A strip must hide the open joint between a kiosk robot's sheet-metal skirt and the plastic shell above it, from a seam on one rear facet round the front to the other; it is touched by hands and cleaning cloths indoors, and 60 are needed a year. In mm from the floor under the axle's middle, y rearward, the skirt's outside has flat sides at x ±231, facets from there at y ±184 to x ±187, y ±280, 10 mm corners and a front rolled to radius 373 that reaches y −330; the seams lie 25 mm along the rear facets. The skirt's upper edge is 598 high as far as y ±164 and the shell's lower edge 603 as far as y ±166, both falling at 41 degrees beyond, the shell's to 468 in the middle of the front. The shell stands 3 to 4 mm inside the skirt's outer face, and can sit 2.5 mm higher or lower on its screws.

The strip follows the skirt's outside, so it can be developed flat: 4 mm ABS sheet is routed to shape and then bent hot over a form. Coloured through, it doesn't show scratches as paint would.

It is 23 mm wide along the sides. There it runs from 589 to 612 mm high, so 9 mm lies on the skirt for bonding, and the rest covers the 5 mm joint and 9 mm of the shell. Seen from the side, both edges fall at the skirt's 41 degrees, the lower one from y ±162 and the upper one from y ±179, so that the strip grows to 28.5 mm wide on the slope, and 30 mm blends soften the turn.

Round the front the strip falls about 44 mm more from the corners, and is level only in the middle, where it is 37.8 mm wide. There 14.3 mm lies on the skirt, 14.3 mm spans the joint and 9.2 mm covers the shell. This is what sets the upper edge's turning points. At y ±171 the strip would stay 23 mm wide on the slope, but in front its upper edge would lie 7 mm lower and cover only 2 mm of the shell. That is less than the 2.5 mm by which the shell may sit higher, so the joint could show. The designer of the strip round the rear is asked to turn its upper edge down at y ±179 too, since at ±171 it would lie 7 mm lower than this one at the seams.

The inner face stands 0.1 mm off the skirt for the glue. The shell isn't fixed to it and keeps its 3 to 4 mm of play. Each end stops 0.2 mm short of the seam.

CAD program (CadQuery, mm):

```python
"""Front trim."""

import math
import cadquery as cq

SKIRT_PLAN = (330, (187, 280), (231, 184))
SKIRT_CORNER = 10
SKIRT_ROLL = 28
SKIRT_SEAM = 25
TRIM_WALL, CHEVRON_BLEND, GLUE_LINE = 4, 30, 0.1
TRIM_TOP = (179, 612, 41)  # turns down late enough to cover the shell in front, even where it sits high
TRIM_BOTTOM = (162, 589, 41)
UP = (0, 0, 1)


def tan(degrees):
    return math.tan(math.radians(degrees))


def cos(degrees):
    return math.cos(math.radians(degrees))


def chevron(y, z, slope):
    """All that lies above a line that is level along the sides and falls toward both ends, seen from the side."""
    end = z - (400 - y) * tan(slope)
    return (
        cq.Workplane("YZ", origin=(-300, 0, 0))
        .polyline([(-400, end), (-y, z), (y, z), (400, end), (400, 1500), (-400, 1500)])
        .close()
        .extrude(600)
        .edges("|X")
        .edges(cq.selectors.BoxSelector((-1, -300, 0), (1, 300, 1400)))
        .fillet(CHEVRON_BLEND)
    )


def front_block(out):
    """A block whose sides stand this far beyond the skirt's outside, from the seam on one rear facet round the front to the other."""
    nose, corner, shoulder = SKIRT_PLAN
    apex = corner[1] + corner[0] * tan(SKIRT_ROLL)
    roll = (apex - nose) / (1 / cos(SKIRT_ROLL) - 1)
    half = [(0, -apex), (corner[0], -corner[1]), (shoulder[0], -shoulder[1]), shoulder, corner]
    points = [cq.Vector(*p) for p in half]
    ways = [(b - a).normalized() for a, b in zip(points, points[1:])]
    normals = [way.cross(cq.Vector(*UP)) for way in ways]

    right = [p + (a + b) * (out / (1 + a.dot(b))) for p, a, b in zip(points[1:], normals, normals[1:])]
    right.append(points[3] + ways[-1] * (SKIRT_SEAM - 0.2) + normals[-1] * out)
    right = [(p.x, p.y) for p in right]
    left = [(-x, y) for x, y in reversed(right)]

    return (
        cq.Workplane("XY")
        .polyline([(0, -apex - out / cos(SKIRT_ROLL)), *right, *left])
        .close()
        .extrude(700)
        .edges("|Z")
        .edges("not (<Y or >Y)")
        .fillet(SKIRT_CORNER + out)
        .edges("|Z")
        .edges("<Y")
        .fillet(roll + out)
    )


def band(block, thickness, top, bottom):
    """A sheet that stands inside the block's sides, with its edges cut square."""
    sides = (
        block.intersect(chevron(*bottom))
        .cut(chevron(*top))
        .faces("not >Y")  # the rear is open
        .filter(lambda f: abs(f.normalAt().z) < 1e-4)
    )
    sheets = [face.thicken(-thickness) for face in sides.vals()]
    return cq.Workplane(obj=sheets[0].fuse(*sheets[1:]).clean())


trim = band(front_block(TRIM_WALL + GLUE_LINE), TRIM_WALL, TRIM_TOP, TRIM_BOTTOM)

result = trim
```
